- This fork stands at the foot of a motion platform's leg. It holds the leg's joint pin and turns with it about an upright axis, by up to ±46°.
- Heights count from the pin's centre.
- Pin: 16 mm, level, in two flanged bushes 18 mm outside and 17 mm long, with flanges 24 x 1 mm facing inward. A joint block 47.9 mm wide swings between the flanges. The leg's own fork holds this block crosswise, and its ears sweep up to 46.1 mm from the pin's axis, so the slot must stay clear to that depth.
- Below: two taper roller bearings of 40 mm bore, from -74 to -130 mm over both, drawn up by an M40 x 1.5 nut 11 mm high. A closed cap's floor lies at -145.5 mm.
- A shaft seal for 50 mm runs with its lip between -68 and -66 mm, and points up. The fork enters it from above.
- The fixed housing ends at -64 mm.
- Load: 18 kN peak along the leg. As the leg leans, up to 9.5 kN of it pushes along the pin, onto one side of the fork.
- Grease below, dry bushes above; 120 a year.

Fork and stem are one piece of 42CrMo4, so no joint sits where the bending is greatest. If the whole 18 kN pushed sideways, the 40 mm stem would see 18,000 × 74 / 6,283 = 212 MPa at the bearing shoulder.

The blank is turned, 84 mm across at the fork, and then milled. A 50 mm slot leaves two ears 17 mm thick, as long as the bushes, and 34 mm wide. Pushed outward by 9.5 kN, one ear sees about 9,500 × 45 / 1,280 = 334 MPa at its root, and 5 mm radii ease the corners. Under the slot, 12 mm of full round joins the ears to the stem. Its underside, at -62 mm, clears the housing by 2 mm.

The seal's land tapers to 46.4 mm over its lowest 4 mm, because the lip points toward the entering stem and would otherwise fold. The thread ends in a relief groove, so the nut can reach the bearing.

The model, in FreeCAD:

```python
"""Swivel yoke."""

import math

import FreeCAD as App
import Part
from FreeCAD import Vector

TIGHT = 0.04  # press fits of bushes, shafts and bearing rings
EAR_RADIUS, EAR_SEAT, EAR_WALL = 17, 18, 1  # an ear, and the flanged bush in it
YOKE_D, YOKE_GAP, YOKE_ROOT, EAR_FILLET = 84, 50, 50, 5
YOKE_L = 110
SWIVEL_BORE, SWIVEL_HIGH, SWIVEL_RIB, SWIVEL_SEAL_D, SWIVEL_NUT_H = 40, 19, 18, 50, 11  # 32008 in the swivels
FINE = 1.5
RELIEF = 3
SWIVEL_BASE_T = 12
SWIVEL_LAND = 12
LIP_LEAD_D = 46.4
LIP_LEAD_L = 4
SWIVEL_SHOULDER = -YOKE_ROOT - SWIVEL_BASE_T - SWIVEL_LAND  # from the joint centre
SWIVEL_SEAT = SWIVEL_SHOULDER - SWIVEL_HIGH
SWIVEL_NUT = SWIVEL_SEAT - SWIVEL_RIB - SWIVEL_HIGH


def bevelled(outline):
    """A turned outline of (diameter, z) or (diameter, z, chamfer) corners, with its chamfers cut."""
    points = []
    for k, (d, z, *cut) in enumerate(outline):
        for other in (outline[k - 1], outline[(k + 1) % len(outline)]) if cut else ():
            step = Vector((other[0] - d) / 2, other[1] - z, 0).normalize() * cut[0]
            points.append((d + 2 * step.x, z + step.y))
        if not cut:
            points.append((d, z))
    return points


def half_section(outline):
    points = [Vector(d / 2, 0, z) for d, z in bevelled(outline)]
    return Part.Face(Part.makePolygon(points + points[:1]))


def turned(outline):
    return half_section(outline).revolve(Vector(0, 0, 0), Vector(0, 0, 1), 360)


def groove(outer, root, low, high):
    return turned([(outer, low), (root, low), (root, high), (outer, high)])


def ear_outline():
    """What is left of a yoke, seen along its pin."""
    def at(y, z):
        return Vector(-YOKE_D, y, z)

    r, f = EAR_RADIUS, EAR_FILLET
    root, bottom = -YOKE_ROOT, -YOKE_ROOT - YOKE_L
    mid = f * (1 - math.sqrt(0.5))
    edges = [
        Part.Arc(at(r, 0), at(0, r), at(-r, 0)).toShape(),
        Part.makeLine(at(-r, 0), at(-r, root + f)),
        Part.Arc(at(-r, root + f), at(-r - mid, root + mid), at(-r - f, root)).toShape(),
        *Part.makePolygon([at(-r - f, root), at(-YOKE_D, root), at(-YOKE_D, bottom),
                           at(YOKE_D, bottom), at(YOKE_D, root), at(r + f, root)]).Edges,
        Part.Arc(at(r + f, root), at(r + mid, root + mid), at(r, root + f)).toShape(),
        Part.makeLine(at(r, root + f), at(r, 0)),
    ]
    return Part.Face(Part.Wire(edges))


def bush_seats():
    """Both ears' bores, along x, with the chamfers under the bushes' flanges."""
    half = [(EAR_SEAT + 2 * EAR_WALL, YOKE_GAP / 2), (EAR_SEAT, YOKE_GAP / 2 + EAR_WALL), (EAR_SEAT, YOKE_D), (0, YOKE_D)]
    seats = turned([(d, -z) for d, z in half[::-1]] + half)
    return seats.rotated(Vector(0, 0, 0), Vector(0, 1, 0), 90)


def forked(blank):
    yoke = turned(blank).common(ear_outline().extrude(Vector(2 * YOKE_D, 0, 0)))
    gap = Part.makeBox(YOKE_GAP, 2 * YOKE_D, 2 * YOKE_ROOT, Vector(-YOKE_GAP / 2, -YOKE_D, -YOKE_ROOT))
    gap = gap.makeFillet(EAR_FILLET, [e for e in gap.Edges if abs(e.BoundBox.YLength - 2 * YOKE_D) < 0.01])
    return yoke.cut(gap).cut(bush_seats())


STEM_D = SWIVEL_BORE + TIGHT / 2
SWIVEL_END, SWIVEL_BASE = SWIVEL_NUT - SWIVEL_NUT_H - 2, -YOKE_ROOT - SWIVEL_BASE_T
SWIVEL_YOKE = [(0, SWIVEL_END), (SWIVEL_BORE, SWIVEL_END, 1.2), (SWIVEL_BORE, SWIVEL_NUT - 1), (STEM_D, SWIVEL_NUT + 1),
               (STEM_D, SWIVEL_SHOULDER, 0.8), (LIP_LEAD_D, SWIVEL_SHOULDER),
               (SWIVEL_SEAL_D, SWIVEL_SHOULDER + LIP_LEAD_L), (SWIVEL_SEAL_D, SWIVEL_BASE), (YOKE_D, SWIVEL_BASE, 1),
               (YOKE_D, EAR_RADIUS + 1), (0, EAR_RADIUS + 1)]


def root_of(thread, pitch=FINE):
    return thread - 1.6 * pitch


yoke = forked(SWIVEL_YOKE)
yoke = yoke.cut(groove(SWIVEL_BORE + 1, root_of(SWIVEL_BORE), SWIVEL_NUT - RELIEF / 2, SWIVEL_NUT + RELIEF / 2))

result = yoke.removeSplitter()
Part.show(result)
```
